We need 200 motor seats a year for a beach rescue quadcopter. Each joins one motor to the two clamps at the end of its arm. Datum: the motor's axis, with the arm running inboard from it.

- Motor: 52 mm base, four M3 threads on a 30 mm circle at 45° to the arm. A 10 mm shaft boss turns 2 mm below the base. Three 9 mm vents lie 18.5 mm from the axis, inboard and at both sides.
- Clamps: flat tops with M2.5 threads 34 and 58 mm inboard, 15 mm either side of the arm's centreline. The inner clamp ends at 62 mm.
- A sheet brace hugs both sides, its faces 52 mm apart. Two M2 screws on each side enter level, 5 mm fore and aft of the motor axis, 2 mm above the clamp tops and 4.5 mm deep.
- Motor leads pass 34 mm outboard.
- Load: 34 N up and 0.7 N·m of torque, in salt spray.

The brace screws settle the thickness. An M2 thread entering the edge needs metal above and below it, and a 4 mm plate leaves 1 mm on each side. Thrust bends the plate most at the nearer clamp screws: 34 N × 34 mm on 32.6 mm of net width gives about 13 MPa, which is little for 6061-T6.

The outline is laser-cut from sheet. The screw holes are smaller across than the plate is thick, so they are drilled in a jig, and the plate is anodised.

The plate is 52 mm wide under the motor to meet the brace, and narrows to 38 mm over the clamps. A 13 mm hole clears the turning shaft boss by 1.5 mm all round. Three 7 mm holes under the motor's vents let cooling air through. A 12 x 18 mm window between the clamp screws saves about 2 g.

CAD program (FreeCAD, mm):

```python
"""Motor plate."""

import math
import FreeCAD as App
import Part
from FreeCAD import Vector

PITCH = {2: 0.4, 2.5: 0.45, 3: 0.5}
CLEAR = {2: 2.2, 2.5: 2.7, 3: 3.4}
MOTOR_R = 500
BOOM_TO = 472
CLAMP_T = 8
CLAMP_BOLT = 15
END_T = 12
TIP_X, END_X = 442, BOOM_TO - END_T / 2
MOUNT_T, MOUNT_W, MOUNT_NECK, MOUNT_CUT, MOUNT_RELIEF = 4, 52, 38, 15, 13
MOTOR_PCD = 30
BRACE_SCREW = 5
BASE_VENT_D = 9
BASE_VENT_R = 18.5
DOWN = (0, 0, -1)
SIDES = (1, -1)


def polar(r, degrees):
    return (r * math.cos(math.radians(degrees)), r * math.sin(math.radians(degrees)))


def turned(points, degrees):
    c, s = polar(1, degrees)
    return [(x * c - y * s, x * s + y * c) for x, y in points]


def quartered(points, start=0):
    return [p for k in range(4) for p in turned(points, start + 90 * k)]


def corner(before, at, after, radius):
    """Start, middle and end of the arc that rounds a corner."""
    u, v = (before - at).normalize(), (after - at).normalize()
    half = math.acos(max(-1, min(1, u.dot(v)))) / 2
    reach = radius / math.tan(half)
    return at + u * reach, at + (u + v).normalize() * (radius / math.sin(half) - radius), at + v * reach


def outline(points):
    """A face from corners (x, y, radius)."""
    spots = [Vector(x, y, 0) for x, y, r in points]
    arcs = [corner(spots[i - 1], at, spots[(i + 1) % len(spots)], points[i][2]) for i, at in enumerate(spots)]
    edges = []
    for arc, following in zip(arcs, arcs[1:] + arcs[:1]):
        edges.append(Part.Arc(*arc).toShape())
        if (following[0] - arc[-1]).Length > 1e-6:
            edges.append(Part.LineSegment(arc[-1], following[0]).toShape())
    return Part.Face(Part.Wire(edges))


def plain(at, along, d, depth):
    return {"at": at, "along": along, "d": d, "depth": depth}


def tapped(at, along, m, thread, depth):
    return {"at": at, "along": along, "d": m - PITCH[m], "depth": depth, "tap": m, "tap_depth": thread}


def drill(piece, holes):
    """Cuts a table of holes into the piece."""
    for hole in holes:
        at, along = Vector(*hole["at"]), Vector(*hole["along"])
        piece = piece.cut(Part.makeCylinder(hole["d"] / 2, hole["depth"], at, along))
        if "tap" in hole:
            piece = piece.cut(Part.makeCylinder(hole["tap"] / 2, hole["tap_depth"], at, along))
    return piece


def pierce(plate, points, d):
    """Cuts round holes through the plate."""
    for x, y in points:
        plate = plate.cut(Part.makeCylinder(d / 2, MOUNT_T + 2, Vector(x, y, -1)))
    return plate


MOTOR_SCREWS = quartered([(MOTOR_PCD / 2, 0)], 45)
MOUNT_SCREWS = [(x - MOTOR_R, s * CLAMP_BOLT) for x in (TIP_X, END_X) for s in SIDES]
MOTOR_PLATE_HOLES = ([plain((*p, MOUNT_T), DOWN, CLEAR[3], MOUNT_T + 2) for p in MOTOR_SCREWS] + [plain((*p, MOUNT_T), DOWN, CLEAR[2.5], MOUNT_T + 2) for p in MOUNT_SCREWS]
                     + [tapped((x * BRACE_SCREW, s * MOUNT_W / 2, MOUNT_T / 2), (0, -s, 0), 2, 6, 8) for x in SIDES for s in SIDES])


def motor_plate_blank():
    w, tail = MOUNT_W / 2, TIP_X - CLAMP_T / 2 - MOTOR_R
    half = [(w, w - MOUNT_CUT, 6), (w - MOUNT_CUT, w, 3), (MOUNT_CUT - w, w, 3), (-w, MOUNT_NECK / 2, 6), (tail, MOUNT_NECK / 2, 2)]
    plate = outline(half + [(x, -y, r) for x, y, r in half[::-1]]).extrude(Vector(0, 0, MOUNT_T))
    plate = pierce(plate, [(0, 0)], MOUNT_RELIEF)
    plate = pierce(plate, [polar(BASE_VENT_R, a) for a in (90, 180, 270)], BASE_VENT_D - 2)
    x = (TIP_X + END_X) / 2 - MOTOR_R - 1
    window = outline([(x + 6, -9, 4), (x + 6, 9, 4), (x - 6, 9, 4), (x - 6, -9, 4)])
    window.translate(Vector(0, 0, -1))
    return plate.cut(window.extrude(Vector(0, 0, MOUNT_T + 2)))


def make_motor_plate():
    return drill(motor_plate_blank(), MOTOR_PLATE_HOLES)


result = make_motor_plate()
Part.show(result)
```
